- Forearm plate of a desktop robot arm, moved by a push rod behind the elbow.
- Datum: elbow axis. All three pivots lie on one line.
- Elbow: turns on an M3 screw fixed in the upper-arm bar, which lies 0.1 mm from the right face. Travel 90°.
- Wrist, 80 mm ahead: turns on an M3 screw fixed in the gripper.
- Rod, 35 mm behind: lies 0.1 mm from the left face and turns on an M3 screw that this part must hold.
- Loads: the rod pushes or pulls with up to 6 N if the arm jams; gripper and load hang on the wrist with 0.5 N.
- The wrist should lean sideways by no more than 1 mm from play at the elbow.
- 5 needed each year, for indoor use.

Sideways lean decides the holes. In a plate 3 mm thick, a hole 0.03 mm over the screw lets the wrist lean 0.03 / 3 × 80 = 0.8 mm; a common 3.2 mm clearance hole would give 5.9 mm or more. An M3 screw measures 2.87 to 2.98 mm over its thread, not 3.00, so a fixed 3.03 mm hole would miss the 1 mm: the play would be at least 0.05 mm and the wrist would lean 0.05 / 3 × 80 = 1.3 mm or more. So the screws are measured first, and two that measure alike are picked for the elbow and wrist of each plate. The laser cuts both holes at 2.6 mm, and they are reamed 0.03 mm over the measured screw, to between 2.90 and 3.01 mm. The model takes the measured size as SCREW. It is preset to the thickest screw, 2.98 mm, which puts both holes at 3.01 mm. The rod's hole is 2.6 mm, and its screw forms the thread there.

With neighbours 0.1 mm away on both faces, the part has to be flat: 3 mm acrylic, cut by laser.

The bar is widest at the elbow, where bending peaks, and tapers from 9 to 7.5 mm at the wrist and to 8 mm at the tail. A 12 mm boss makes up for the elbow hole, with 4 mm blends. Beside the boss a jammed rod gives 6 N × 28 mm = 168 N mm on a section of 39 mm³, about 4 MPa.

The model, in CadQuery:

```python
"""Left forearm."""

import math
import cadquery as cq

T = 3  # acrylic sheet; set it to the sheet's measured thickness
SCREW = 2.98  # M3 over its thread, 2.87 to 2.98; set it to the measured size of the elbow and wrist screws
RUN = SCREW + 0.03  # reamed, after the laser has cut it at PILOT: a plate turns on an M3 screw in it
PILOT = 2.6  # an M3 screw forms its own thread in it
LINK = 80  # elbow to wrist
CRANK = 35  # elbow to the rod's pivot
ROD_W = 8
BAR_W = 12
BLEND_R = 4
FOREARM_ROOT, FOREARM_END = 9, 7.5


def polar(origin, radius, angle):
    return origin[0] + radius * math.cos(math.radians(angle)), origin[1] + radius * math.sin(math.radians(angle))


def bearing(a, b):
    return math.degrees(math.atan2(b[1] - a[1], b[0] - a[0]))


def taper(a, ra, b, rb):
    """A bar with sides tangent to circles of two radii, round at b and cut straight at a."""
    way, lean = bearing(a, b), math.degrees(math.acos((ra - rb) / math.dist(a, b)))
    return (
        cq.Workplane("XY")
        .moveTo(*polar(a, ra, way - lean))
        .lineTo(*polar(b, rb, way - lean))
        .threePointArc(polar(b, rb, way), polar(b, rb, way + lean))
        .lineTo(*polar(a, ra, way + lean))
        .close()
        .extrude(T)
    )


# A round boss at the origin, blended into the bar
bar = (
    cq.Workplane("XY")
    .circle(BAR_W / 2)
    .extrude(T)
    .union(taper((0, 0), FOREARM_ROOT / 2, (LINK, 0), FOREARM_END / 2))
    .union(taper((0, 0), FOREARM_ROOT / 2, (-CRANK, 0), ROD_W / 2))  # tail
    .edges("|Z")
    .edges(cq.selectors.BoxSelector((-BAR_W / 2, -BAR_W / 2, 0), (BAR_W / 2, BAR_W / 2, T)))
    .fillet(BLEND_R)
)

bar = (
    bar.faces(">Z")
    .workplane(origin=(0, 0, T))
    .pushPoints([(0, 0), (LINK, 0)])
    .hole(RUN)
    .pushPoints([(-CRANK, 0)])
    .hole(PILOT)
)

result = bar
```
